When the breaker reaches service position, something on it has to work the cubicle's lock on the control plug. That is the job of this bracket, which sits on the breaker's top shield.

All sizes run from the upper right corner of the shield's front face. The lock needs an upright tab between 22 and 45 mm to the left of that corner, with its front face 82 mm forward and its top edge 14 mm up. The breaker moves straight to the rear, 200 mm in all, so the lock loads the tab along that line.

The shield is 2 mm mild steel, still uncoated when you get it, and flat from 4 mm below its top edge. A 2 mm baffle covers its face from the corner to 43 mm left, up to 8 mm below the top. Dust and condensation occur. One goes on each of 1,500 breakers a year.

The tab stands 82 mm in front of the shield, and straight behind it most of the shield's face is taken by the baffle. The bracket therefore stands to the left of the baffle and reaches over it.

It is one piece of 2 mm DC01, laser cut and bent three times:

- A foot lies flat on the shield, 1 mm from the baffle's edge, and is spot welded there.
- From it an upright plate runs forward, 115 mm high. The lock's load runs along it, above the foot's middle, and bends it edgewise, which it resists far better than a flat arm of the same sheet. But the tab's middle lies 27.5 mm to the right of the plate's, so the load also bends the plate flatwise at the foot, its weak way. Each 100 N gives 37 N/mm² there if the foot's full 112 mm share it, against the 140 N/mm² from which DC01 may yield. The load comes in at the top, so the foot's upper part takes more than that.
- Its top is bent to the right as a flange, which passes 6 mm above the baffle.
- At the flange's front end, the 23 mm wide tab is bent up. The load bends it flatwise too: 100 N halfway up the tab, 8 mm above the middle of the flange's sheet, gives 52 N/mm² at its bend, so from about 270 N it may stay bent.

The lower front corner of the upright plate is cut off at 14 mm, and the tab's upper corners are rounded to 5 mm. The bracket is powder coated together with the shield after welding.

CAD program (build123d, mm):

```python
"""Plug lock bracket. In service position its tab works the cubicle's lock on the control plug.

x runs to the right, y to the rear, z up. The upper right corner of the shield's front face lies at (319, 68, 632).
"""

import math
from build123d import *

SIDES = (-1, 1)
SHIELD_T = 2
SHIELD_Y = 68
SHIELD_TOP = 632
BAFFLE_IN = 276
LOCK_X, LOCK_FRONT, LOCK_BOTTOM, LOCK_TAB_XS, LOCK_TOP = 257, -14, 512, (274, 297), 646


def outline(points):
    """A closed outline through (u, v) or (u, v, corner radius); ("arc", (u, v)) bows the side that it stands in."""
    corners = []
    for k, point in enumerate(points):
        if point[0] == "arc":
            corners[-1][3] = Vector(*point[1])
            continue
        here = Vector(*point[:2])
        if len(point) < 3 or not point[2]:
            corners.append([here, None, here, None])
            continue
        a, b = [(Vector(*p[:2]) - here).normalized() for p in (points[k - 1], points[(k + 1) % len(points)])]
        half = math.acos(a.dot(b)) / 2
        leg = point[2] / math.tan(half)
        corners.append([here + a * leg, here + (a + b).normalized() * point[2] * (1 / math.sin(half) - 1), here + b * leg, None])
    with BuildSketch(mode=Mode.PRIVATE) as sketch:
        with BuildLine():
            for (start, middle, end, bow), following in zip(corners, corners[1:] + corners[:1]):
                if middle is not None:
                    ThreePointArc(start, middle, end)
                if bow is not None:
                    ThreePointArc(end, bow, following[0])
                elif (following[0] - end).length > 1e-6:
                    Line(end, following[0])
        make_face()
    return sketch.sketch


def folded(points, thick, radius=None):
    """The section of a sheet that is folded along this middle line; the inside radius is one thickness unless given."""
    radius, line = radius or thick, [Vector(*p) for p in points]
    ways = [(b - a).normalized() for a, b in zip(line, line[1:])]
    faces = {1: [], -1: []}
    for point, before, after in zip(line, ways[:1] + ways, ways + ways[-1:]):
        mitre = Vector(-before.Y - after.Y, before.X + after.X) / (1 + before.dot(after))
        bend = before.cross(after).Z
        for side in SIDES:
            corner = point + mitre * side * thick / 2
            faces[side].append((corner.X, corner.Y, 0 if abs(bend) < 1e-9 else radius if bend * side > 0 else radius + thick))
    return outline(faces[-1] + faces[1][::-1])


def between(u0, u1, v0, v1, radius=0):
    return outline([(u0, v0, radius), (u1, v0, radius), (u1, v1, radius), (u0, v1, radius)])


def at_x(x):
    """The (y, z) plane at x; it extrudes to the right."""
    return Plane.YZ.offset(x)


def at_y(y):
    """The (x, z) plane at y; it extrudes to the front."""
    return Plane.XZ.offset(-y)


def at_z(z):
    return Plane.XY.offset(z)


h = SHIELD_T / 2
x, top, back = LOCK_X + h, SHIELD_TOP - h, SHIELD_Y - 5
with BuildPart() as bracket:
    extrude(at_x(LOCK_X) * outline([(LOCK_FRONT, LOCK_BOTTOM + 14), (LOCK_FRONT + 14, LOCK_BOTTOM), (back, LOCK_BOTTOM), (back, top - 4), (LOCK_FRONT, top - 4)]), SHIELD_T)
    extrude(at_z(LOCK_BOTTOM) * folded([(x, back), (x, SHIELD_Y - h), (BAFFLE_IN - 1, SHIELD_Y - h)], SHIELD_T), top - 7 - LOCK_BOTTOM)  # spot welded
    extrude(at_y(back) * folded([(x, top - 4), (x, top), (LOCK_TAB_XS[1], top)], SHIELD_T), back - LOCK_FRONT)
    extrude(at_z(top - h) * between(LOCK_TAB_XS[0] - 2, LOCK_TAB_XS[1], LOCK_FRONT, LOCK_FRONT + 5), SHIELD_T, mode=Mode.SUBTRACT)
    extrude(at_x(LOCK_TAB_XS[0]) * folded([(LOCK_FRONT + 5, top), (LOCK_FRONT + h, top), (LOCK_FRONT + h, LOCK_TOP)], SHIELD_T), LOCK_TAB_XS[1] - LOCK_TAB_XS[0])
    fillet(bracket.edges().filter_by(Axis.Y).group_by(Axis.Z)[-1], 5)

result = bracket.part
```
